Wanted: the coupling link of a small prosthetic finger, 300 a year. It runs from a fixed post behind the knuckle to the outer finger segment and makes the outer joint bend with the knuckle.

Take the lower pin as origin and the line to the upper pin as x. The upper pin is at x = 22.4 mm. Both pins are 2.5 mm thick and held fast in the neighbours, so the link turns on them. At both ends it lies in slots 2.8 mm wide, with 2.7 mm of room round each pin's centre.

With the finger closed, the rim of a gear wheel 11.3 mm across comes close: its centre is then at x = 5.9, y = 6.1. The link must pass it without touching.

The worst pull is 330 N, when someone leans on the open fingertip. The knuckle's grease reaches the part.

A straight bar is ruled out by the wheel. Its rim reaches to y = 6.1 - 5.65 = 0.45, and a bar 3 mm wide needs 1.5. So the link bows away from the wheel, with a knee near x = 5 rounded to 10 mm, which leaves about 0.3 mm of clearance.

The bow costs bending stress. The middle of the bar lies 1.4 mm off the line of pull. At 330 N and a section of 3 x 2.5 mm, that gives about 120 MPa of bending and 44 MPa of tension. Aluminium 6061-T6 carries the sum of 164 MPa; a printed link wouldn't.

It is cut by laser from 2.5 mm sheet, which leaves 0.15 mm on each side in the slots. The eyes have a radius of 2.4 mm. Their holes are reamed to 2.53 mm in one jig, because their distance sets how far the outer joint bends.

The model, in OpenSCAD:

```openscad
// Link.

$fn = 96;

MIDDLE_JOINT = [4, 25];
ANCHOR = [4.5, 7.2];
LINK_END = [-7.8, 3];
LINK_L = norm(MIDDLE_JOINT + LINK_END - ANCHOR);
LINK_T = 2.5;
LINK_W = 3;
LINK_EYE_R = 2.4;
LINK_KNEE = [5, -1.5];
LINK_KNEE_R = 10;  // it bends round the worm wheel
RUN = 0.03;
LINK_PIN_D = 2.5;
eps = 0.01;

// unit vector to the right of a heading
function right(a) = [sin(a), -cos(a)];

module link_bar() {
    start = [0, 0];
    end = [LINK_L, 0];
    a1 = atan2(LINK_KNEE[1], LINK_KNEE[0]);
    a2 = atan2(-LINK_KNEE[1], LINK_L - LINK_KNEE[0]);
    centre = LINK_KNEE - LINK_KNEE_R / cos((a2 - a1) / 2) * right((a1 + a2) / 2);
    steps = 16;
    w = LINK_W / 2;

    polygon(concat(
        [start + w * right(a1)],
        [for (i = [0:steps])
            centre + (LINK_KNEE_R + w) * right(a1 + (a2 - a1) * i / steps)],
        [end + w * right(a2), end - w * right(a2)],
        [for (i = [0:steps])
            centre + (LINK_KNEE_R - w) * right(a2 + (a1 - a2) * i / steps)],
        [start - w * right(a1)]
    ));
}

module link_outline() {
    link_bar();
    for (x = [0, LINK_L])
        translate([x, 0])
            circle(LINK_EYE_R);
}

module link() {
    difference() {
        linear_extrude(LINK_T, center = true)
            link_outline();
        for (x = [0, LINK_L])
            translate([x, 0, 0])
                cylinder(h = LINK_T + 2 * eps, d = LINK_PIN_D + RUN, center = true);
    }
}

link();
```
